At the end of a drone's arm, this part joins a 50.8 mm tube to the motor above it and to the motor's controller. With x outward from the rotor's axis and heights from the tube's axis, the tube ends at x = 50 and has on top a 4 mm pin hole at x = 27 and a 22 mm lead hole at −112, and the M4 screw of the tube's end cap enters from the side at 38; the motor's 118 mm base sits at height 32, with four M5 threads on a 70 mm circle, 20° either side of the cross axis, and four cooling windows in its floor, 26 to 38.5 mm from the rotor's axis and 5° to 57° from the arm's line; the controller's 126 × 56 mm case seals at height 32 round x = −130 and breathes downward at x = −150, its board lies at 38, and its M3 screws stand 55 mm along and 20 mm across from its middle. Thrust is 353 N and torque 18 N m, in rain; 1,200 a year.

Tube clamp, neck and flat top share one section along the arm, so I extrude it in 6061, saw it to 240 mm, and mill the rest from above and from the sides. The bore is extruded at 50.5 mm and finished to 51.1. Two M5 pinch screws close a 2 mm slit underneath; gripping the tube takes up only π × 0.3 = 0.9 mm of it. A 4 mm dowel from the top sets the motor upright.

The top is 4.5 mm thick, 56 mm wide under the controller and 80 mm under the motor. The motor's screws come from below, and thrust pulls each with 88 N. Windows beside the 28 mm neck let cooling air up into the motor and rain out.

Four 7.8 mm pads, 6 mm high, carry the board, and their M3 threads are blind, so no water enters there. The controller's end needs no grip, so only a saddle of the clamp ring is left there. Three slots, 7.5 mm high, go through both sides of the ring just below the neck and save 10 g.

The model, in build123d:

```python
"""Motor mount."""

import math
from build123d import *

QUARTERS = [(1, 1), (-1, 1), (-1, -1), (1, -1)]  # signs that mirror one point into all four quarters
CLEAR = {3: 3.4, 4: 4.5, 5: 5.5, 6: 6.6}  # clearance holes
RING_D, RING_BORE, RIB, RIB_FLAT = 55, 51.1, 25, 28
RING_RAW, LEAD_IN = 50.5, 0.5  # a ring is extruded undersize and bored; bores, seats and the tube's ends are chamfered
DOWEL_D = 4
DOWEL_PRESS = 0.03
RIB_FILLET = 7
MOUNT_FROM, MOUNT_RING_FROM, MOUNT_TO, MOUNT_SADDLE_H = -195, -128, 45, 10
MOUNT_TOP, MOUNT_UNDER, MOUNT_NECK, MOUNT_SHELF, MOUNT_SEAT = 32, 27.5, 14, 28, 40
MOUNT_LUG, MOUNT_LUG_H, MOUNT_SLIT, MOUNT_PINCH_X, MOUNT_PINCH_H = 10, -48, 2, (-32, 10), -38
MOUNT_STEP, MOUNT_STEP_H, MOUNT_SLOTS, MOUNT_SLOT_H = 34, -36, ((-182, -162), (-152, -132), (-104, -46)), (13.5, 21)
MOUNT_CABLE_X, MOUNT_CABLE_D, MOUNT_DOWEL_X = -112, 22, 27
CAP_SCREW_X = 38
CASE_X = -130
CASE_SCREW, CASE_PAD_D, CASE_THREAD_H = (55, 20), 7.8, 32
VENT_AT = (-20, 19.5)
VENT_HOLE = 2
BOARD_H = 38
MOTOR_SCREW_R, MOTOR_SCREW_ANGLES = 35, (70, 110, 250, 290)
BASE_WALL = 2.5
STATOR_BORE = 82
COVER_D = 48
UP, DOWN = (0, 0, 1), (0, 0, -1)


def polar(r, angle, across=0.0):
    a = math.radians(angle)
    return r * math.cos(a) - across * math.sin(a), r * math.sin(a) + across * math.cos(a)


def corner(before, at, after, radius):
    """Start, middle and end of the arc that rounds a corner."""
    a, b = (before - at).normalized(), (after - at).normalized()
    half = math.acos(max(-1, min(1, a.dot(b)))) / 2
    reach = radius / math.tan(half)
    return at + a * reach, at + (a + b).normalized() * (radius / math.sin(half) - radius), at + b * reach


def rounded_path(points, radii, closed=False):
    edges, stops = [], []
    for k, (p, r) in enumerate(zip(points, radii)):
        stops.append(corner(points[k - 1], p, points[(k + 1) % len(points)], r) if r else (p, None, p))
    for k, (start, middle, end) in enumerate(stops):
        if middle is not None:
            edges.append(Edge.make_three_point_arc(start, middle, end))
        following = stops[(k + 1) % len(stops)][0]
        if (closed or k < len(stops) - 1) and (following - end).length > 1e-5:
            edges.append(Edge.make_line(end, following))
    return Wire(edges)


def outline(points, radius=0):
    """A face through points (x, y) or (x, y, corner radius)."""
    if sum(a[0] * b[1] - a[1] * b[0] for a, b in zip(points, [*points[1:], points[0]])) < 0:
        points = points[::-1]
    return Face(rounded_path([Vector(p[0], p[1]) for p in points], [p[2] if len(p) > 2 else radius for p in points], closed=True))


def span(xs, ys, radius=0):
    return outline([(xs[0], ys[0]), (xs[1], ys[0]), (xs[1], ys[1]), (xs[0], ys[1])], radius)


def turned(profile):
    """A body of revolution about z, from points (radius, z)."""
    with BuildPart() as body:
        with BuildSketch(Plane.XZ):
            add(outline(profile))
        revolve(axis=Axis.Z)
    return body.part


def rod(start, way, d, length):
    """A cylinder from start along way: the room of a hole."""
    return Solid.make_cylinder(d / 2, length, Plane(start, z_dir=way))


def at(x, y, z, up=UP):
    return Location(Plane((x, y, z), z_dir=up))


def led_in(mouth, way, d, deep):
    """The room of a bore and of the chamfer at its mouth."""
    return at(*mouth, way) * turned([(0, 0), (d / 2 + LEAD_IN, 0), (d / 2, LEAD_IN), (d / 2, deep), (0, deep)])


def across(x, h, d, start=-RIB, length=2 * RIB):
    return rod((x, start, h), (0, 1, 0), d, length)


MOTOR_SCREWS = [polar(MOTOR_SCREW_R, a) for a in MOTOR_SCREW_ANGLES]
CASE_SCREWS = [(sx * CASE_SCREW[0], sy * CASE_SCREW[1]) for sx, sy in QUARTERS]


def mount_plan():
    half = [(MOUNT_FROM, MOUNT_SHELF, 3), (-36, MOUNT_SHELF, 10), (-20, MOUNT_SEAT, 8), (20, MOUNT_SEAT, 8), (MOUNT_TO, MOUNT_NECK + 4, 3)]
    return outline([*half, *[(x, -y, r) for x, y, r in half[::-1]]])


def mount_side():
    first, last = MOUNT_PINCH_X
    return outline([(MOUNT_FROM, BOARD_H + 2), (MOUNT_FROM, MOUNT_SADDLE_H), (MOUNT_RING_FROM, MOUNT_SADDLE_H, RIB_FILLET + 1), (MOUNT_RING_FROM, -RIB_FLAT),
                    (first - MOUNT_STEP - 8, -RIB_FLAT, RIB_FILLET), (first - MOUNT_STEP, MOUNT_STEP_H, 4), (first - 14, MOUNT_STEP_H, RIB_FILLET), (first - 8, MOUNT_LUG_H, 6), (last + 9, MOUNT_LUG_H, 6), (last + 20, -RIB_FLAT, RIB_FILLET), (MOUNT_TO, -RIB_FLAT), (MOUNT_TO, BOARD_H + 2)])


def mount_slots():
    return [span(xs, MOUNT_SLOT_H, 3.5) for xs in MOUNT_SLOTS]


def mount_windows():
    """Beside the neck, under the windows in the motor's floor: air comes in through them, and rain runs out."""
    with BuildSketch() as windows:
        for start in BASE_WINDOW_ANGLES:
            first = start + (24 if start % 180 < 90 else 0)
            add(sector(COVER_D / 2 + 2, BASE_ROOM_R, first, first + BASE_WINDOW - 24, 4))
    return windows.sketch


def sector(inner, outer, start, end, radius):
    with BuildSketch() as window:
        with BuildLine():
            ThreePointArc(polar(outer, start), polar(outer, (start + end) / 2), polar(outer, end))
            Line(polar(outer, end), polar(inner, end))
            ThreePointArc(polar(inner, end), polar(inner, (start + end) / 2), polar(inner, start))
            Line(polar(inner, start), polar(outer, start))
        make_face()
        fillet(window.vertices(), radius)
    return window.sketch


BASE_ROOM_R, BASE_WINDOW, BASE_WINDOW_ANGLES = STATOR_BORE / 2 - BASE_WALL, 52, (5, 123, 185, 303)

with BuildPart() as mount:
    with BuildSketch(Plane.YZ.offset(MOUNT_FROM)):
        Circle(RING_D / 2)
        add([span((-MOUNT_NECK, MOUNT_NECK), (0, MOUNT_UNDER)), span((-MOUNT_LUG, MOUNT_LUG), (MOUNT_LUG_H, 0))])
        Circle(RING_RAW / 2, mode=Mode.SUBTRACT)
        add(span((-MOUNT_SLIT / 2, MOUNT_SLIT / 2), (MOUNT_LUG_H - 1, 0)), mode=Mode.SUBTRACT)
    extrude(amount=MOUNT_TO - MOUNT_FROM)
    add(led_in((MOUNT_FROM, 0, 0), (1, 0, 0), RING_BORE, MOUNT_TO - MOUNT_FROM), mode=Mode.SUBTRACT)
    with BuildSketch(Plane.XZ):
        add(mount_side())
    extrude(amount=RING_D, both=True, mode=Mode.INTERSECT)
    with BuildSketch(Plane.XZ):
        add(mount_slots())
    extrude(amount=RING_D, both=True, mode=Mode.SUBTRACT)
    with BuildSketch(Plane.XY.offset(MOUNT_UNDER)):
        add(mount_plan())
        add(mount_windows(), mode=Mode.SUBTRACT)
    extrude(amount=MOUNT_TOP - MOUNT_UNDER)
    add([rod((CASE_X + x, y, MOUNT_TOP), UP, CASE_PAD_D, BOARD_H - MOUNT_TOP) for x, y in CASE_SCREWS])
    add([rod((CASE_X + x, y, h), UP, d, 10) for x, y in CASE_SCREWS for h, d in ((CASE_THREAD_H, 3), (CASE_THREAD_H - 1.5, 2.5))], mode=Mode.SUBTRACT)  # blind, inside the gasket
    add([*[rod((x, y, MOUNT_UNDER), UP, CLEAR[5], 10) for x, y in MOTOR_SCREWS], led_in((MOUNT_DOWEL_X, 0, MOUNT_TOP), DOWN, DOWEL_D - DOWEL_PRESS, RIB),
         rod((CASE_X + VENT_AT[0], VENT_AT[1], MOUNT_UNDER), UP, VENT_HOLE, 10), rod((MOUNT_CABLE_X, 0, 0), UP, MOUNT_CABLE_D, 40), rod((CAP_SCREW_X, 0, 0), (0, 1, 0), CLEAR[4], RING_D)], mode=Mode.SUBTRACT)
    add([hole for x in MOUNT_PINCH_X for hole in (across(x, MOUNT_PINCH_H, 5), across(x, MOUNT_PINCH_H, CLEAR[5], 0, RIB))], mode=Mode.SUBTRACT)

result = mount.part
```
